We need the rear wall of the bed for a hand-lever sheet metal shear. It carries the fixed blade, 2,030 x 60 x 10 mm, whose top edge is level with the table. Measure down from the table, sideways from mid length and forward from the cutting face.

- Blade: ten M10 screws, 30 down, at ±122.5, ±367.5, ±612.5, ±857.5 and ±985. From 7 to 10 forward its lower side is a flat land, 59.4 down.
- Table plate (0 to 6 down) and lower plate (46 to 56 down) meet the wall 22 forward. A keel 63 deep hangs under the lower plate's front.
- Gap setting: at ±1,045 an M8 screw pulls 75 down and another pushes 100 down.
- Housings stand at ±1,060. The top of a shaft lies 190 down.

The cut presses 1,954 N down and 391 N forward, anywhere along the blade. The blade gap is 0.08 mm. 300 a year.

The blade needs a straight seat two metres long, on a wall that is welded to two plates. I use 15 mm S235 plate, laser-cut to 2,110 x 145 mm, which leaves 5 mm to each housing.

The seat is a rebate 3 mm deep along the whole top. Its shoulder, 59.4 mm down, takes the 1,954 N, so the screws only clamp. Behind it 12 mm of plate remains for the M10 threads. Welding would pull a finished seat out of line by more than the 0.08 mm gap allows, so rebate and threads are cut after the bed has been welded and stress-relieved.

The lower edge is raised 35 mm over the middle 1,480 mm. A deep wall at the rear alone would make the bed sag sideways as well as down; a shallower one can be balanced by the keel at the front. The ends keep their full height and take the M8 pull screws in tapped holes.

CAD program (build123d, mm):

```python
"""Apron. The origin is at mid length, level with the table, on the rear face as it stands before the rebate is cut: 7 mm forward of the cutting face. y points to the rear, z up."""

from math import radians, tan
from build123d import *

SIDES = (-1, 1)
TABLE_Z = 900
BLADE_H = 60
BLADE_T = 10
BLADE_BEVEL = 5
REBATE = 3
BLADE_PITCH, BLADE_ROW, BLADE_END_SCREW = 245, 8, 985
BLADE_SCREWS = [-BLADE_END_SCREW, *[(k - (BLADE_ROW - 1) / 2) * BLADE_PITCH for k in range(BLADE_ROW)], BLADE_END_SCREW]
BLADE_SEAT = BLADE_H - (BLADE_T - REBATE) * tan(radians(BLADE_BEVEL))  # from the edge to the shoulder
APRON_X, APRON_H, APRON_T = 1055, 145, 15
ARCH_X, ARCH_H, ARCH_TAPER = 810, 35, 60  # the apron is shallower behind the keel
GAP_X = 1045
PULL_Z = 825


def both_halves(half):
    """A symmetric outline from its right half, given from the bottom up."""
    return [*half, *[(-u, v) for u, v in reversed(half)]]


def facing(at, way):
    """A place whose z axis points that way."""
    return Plane(origin=at, x_dir=(0, 1, 0) if way[0] else (1, 0, 0), z_dir=way).location


with BuildPart() as apron:
    with BuildSketch(Plane.YZ):
        Polygon((-APRON_T, -APRON_H), (0, -APRON_H), (0, -BLADE_SEAT), (-REBATE, -BLADE_SEAT), (-REBATE, 0), (-APRON_T, 0), align=None)
    extrude(amount=APRON_X, both=True)
    with BuildSketch(Plane.XZ) as arch:
        Polygon(*both_halves([(ARCH_X, -APRON_H), (ARCH_X - ARCH_TAPER, ARCH_H - APRON_H)]), align=None)
        fillet(arch.vertices().group_by(Axis.Y)[-1], ARCH_H)
    extrude(amount=APRON_T, mode=Mode.SUBTRACT)
    with Locations(*[facing((x, 0, -BLADE_H / 2), (0, 1, 0)) for x in BLADE_SCREWS]):
        Hole(5)  # M10
    with Locations(*[facing((side * GAP_X, 0, PULL_Z - TABLE_Z), (0, 1, 0)) for side in SIDES]):
        Hole(4)  # M8

result = apron.part
```
